- This pin ends the travel of a robot's base and shoulder joints. It carries a plastic buffer sleeve for slow contact, and takes the full blow in a crash.
- Datum: the face of the aluminium casting from which the pin's working end stands out, z = 0.
- Casting: M18 x 1.5 thread right through, 14 mm long. The pin is fitted from behind, where a bore of at least 22 mm is open to a driver.
- Buffer sleeve: bore 12.06, outside 15, 7 mm long, from z = 1 to 8. It is already on the pin when that goes in.
- At the base joint, the facing groove's floor is at z = 9.5. At the shoulder, the pin sweeps over M5 screw heads that reach z = 9. Nothing may touch either.
- Crash load, sideways: 42 kN centred at z = 4.5, or 36 kN at z = 5.25.
- Dry, 5 to 40 °C. Pins are renewed after a crash.
- 600 a year.

Either crash bends the working end by the same amount: 42 kN × 4.5 mm = 189 Nm. The sleeve sets the nose at 12 mm, whose section modulus is 170 mm³, so the root sees about 1110 MPa. Only a hardened steel does that. I turn the pin from 42CrMo4 and have it hardened and tempered to yield above this stress. A 0.8 mm radius eases the corner at the nose's root.

The nose is 8.5 mm long, which leaves 1 mm to the groove's floor and 0.5 mm to the shoulder's screw heads, and its tip is chamfered for the sleeve. The sleeve's 15 mm passes the thread's 16.5 mm core, so pin and buffer go in together from behind.

A head of 21 x 3 mm seats on the back of the casting, inside the 22 mm bore. It has a 1.8 mm driver slot. A relief groove under the head lets the thread run out and the head sit flat.

The part in CadQuery (millimetres):

```python
"""Large stop pin."""

import cadquery as cq

m, thread, nose = 18, 14, 12
STOP_DEPTH, BUFFER_Z, BUFFER_H, NOSE_ROOT, THREAD_RELIEF = 8.5, 1, 7, 0.8, (2.2, 2.15)  # the relief: off the diameter, wide

off, wide = THREAD_RELIEF
back = -thread - 3

# Half a section through a round piece: diameter, z
outside = [
    (0, back),
    (m + 3, back),
    (m + 3, -thread),
    (m - off, -thread),
    (m - off, wide - thread),
    (m, wide - thread),
    (m, -1),
    (m - 2, 0),
    (nose, 0),
    (nose, BUFFER_Z + BUFFER_H),
    (nose - 1, STOP_DEPTH),
    (0, STOP_DEPTH),
]

pin = (
    cq.Workplane("XZ")
    .polyline([(d / 2, z) for d, z in outside])
    .close()
    .revolve(360, (0, 0, 0), (0, 1, 0))
)

# nose root
pin = pin.edges(
    cq.selectors.BoxSelector(
        (-nose / 2 - 0.5, -nose / 2 - 0.5, -0.1),
        (nose / 2 + 0.5, nose / 2 + 0.5, 0.1),
        boundingbox=True,
    )
).fillet(NOSE_ROOT)

# driver slot
slot = (
    cq.Workplane("XY", origin=(0, 0, back - 4))
    .rect(m + 9, 1.8)
    .extrude(4 + 1.5)
)

result = pin.cut(slot)
```
